All electric leads of a router end in a box on its bed, where the cabinet's plugs connect. You design its body; the two end plates, each 160 deep and 245 high, and the lid are drawn already. The ends are 400 mm apart and get welded on, and one of them carries the sockets.

Zero is the bottom middle of the back, which lies on a flat pad on the bed. The pad has M8 threads at x ±160, z 60 and 170, and M6 threads for an earth bar inside at x 8 and 112, z 50. Cables come from above through a split entry plate, 332 x 62, centred 80 mm from the back; it needs a 290 x 50 opening and M5 threads at 316 x 44. The lid closes the front, with a foam gasket 10 mm wide and M5 screws at x 0 and ±170, z 20 and 225.

Fitters need both hands inside. Fine abrasive dust must stay out. We build 120 a year.

At 120 a year, a laser-cut sheet with four bends needs no tooling, and it leaves only the end plates to weld. I use 3 mm DC01, powder coated once the ends are on. The M5 threads, and the M4 threads in the sockets' end plate, are plugged for that, and the inside of the back is masked where the earth bar lies, 130 x 20 mm about x 60, z 50. That is at least 4 mm more than the 120 x 12 mm bar on every side, so that it can't ride on the edge of the coat: the bar earths the box only through bare steel, and without that a chafed lead could make the box live.

The sheet forms back, top, bottom and two front lips in one piece, 400 mm long, 160 deep and 245 high. Bends have an inner radius of 3 mm.

The lips are 28 mm high. They stiffen the long front edges and give the gasket a flat to press on, with the lid's screws beside it. At the ends it has only the plates' 3 mm edges. Between them the front stays open for 189 mm, enough for both hands.

The M5 holes for lid and entry plate are tapped straight into the sheet: 3 mm gives almost four turns, which is enough for light covers and saves loose nuts. The back has plain holes, 9 mm for the M8 and 6.6 mm for the M6 screws, since these thread into the bed. The cable opening has 3 mm corners.

The part in FreeCAD (millimetres):

```python
"""Connector box."""

import FreeCAD as App
import Part
from FreeCAD import Vector

SIDES = (-1, 1)
CLEARANCE = {6: 6.6, 8: 9}
BOX_SIZE = (400, 160, 245)
BOX_T = 3
BOX_LIP = 28
BOX_BOLTS = [(s * 160, z) for s in SIDES for z in (60, 170)]
LID_BOLTS = [(x, z) for x in (-170, 0, 170) for z in (BOX_LIP - 8, BOX_SIZE[2] - BOX_LIP + 8)]
ENTRY_CUT = (290, 50)
ENTRY_HOLES = (316, 44)
ENTRY_Y = 80
EARTH_BAR_AT = (60, 50)
EARTH_BAR_HOLES = 104
X, Y, Z = Vector(1, 0, 0), Vector(0, 1, 0), Vector(0, 0, 1)


def rounded_box(size, corner, axis, radius):
    """A box whose edges along an axis are rounded."""
    box = Part.makeBox(*size, corner)
    edges = [e for e in box.Edges if e.tangentAt(e.FirstParameter).cross(axis).Length < 1e-6]
    return box.makeFillet(radius, edges)


def grid(spacing, centres=((0, 0),)):
    return [(u + s * spacing[0] / 2, v + t * spacing[1] / 2) for u, v in centres for s in SIDES for t in SIDES]


def rounds(axis, centres, d, start, end):
    """Cylinders along Y, at (x, z) centres, or along Z, at (x, y) centres."""
    points = [Vector(u, start, v) if axis == Y else Vector(u, v, start) for u, v in centres]
    return [Part.makeCylinder(d / 2, end - start, p, axis) for p in points]


EARTH_BAR_BOLTS = [(EARTH_BAR_AT[0] + s * EARTH_BAR_HOLES / 2, EARTH_BAR_AT[1]) for s in SIDES]
WINDOW_CORNER = 3
BOX_W, BOX_D, BOX_H = BOX_SIZE
THROUGH = BOX_T + 1

# Bent sheet, open at both ends and between the lips
outside = rounded_box(BOX_SIZE, Vector(-BOX_W / 2, 0, 0), X, 2 * BOX_T)
inside = rounded_box((BOX_W + 2, BOX_D - 2 * BOX_T, BOX_H - 2 * BOX_T), Vector(-BOX_W / 2 - 1, BOX_T, BOX_T), X, BOX_T)
opening = Part.makeBox(BOX_W + 2, 2 * THROUGH, BOX_H - 2 * BOX_LIP, Vector(-BOX_W / 2 - 1, BOX_D - THROUGH, BOX_LIP))
piece = outside.cut(inside).cut(opening)

# Cut-outs
tools = rounds(Y, BOX_BOLTS, CLEARANCE[8], -THROUGH, THROUGH)
tools += rounds(Y, EARTH_BAR_BOLTS, CLEARANCE[6], -THROUGH, THROUGH)
tools.append(rounded_box((*ENTRY_CUT, 2 * THROUGH), Vector(-ENTRY_CUT[0] / 2, ENTRY_Y - ENTRY_CUT[1] / 2, BOX_H - THROUGH), Z, WINDOW_CORNER))

# Tapped holes for the lid and the entry plate
tools += rounds(Y, LID_BOLTS, 5, BOX_D - THROUGH, BOX_D + THROUGH)
tools += rounds(Z, grid(ENTRY_HOLES, [(0, ENTRY_Y)]), 5, BOX_H - THROUGH, BOX_H + THROUGH)

result = piece.cut(tools)
Part.show(result)
```
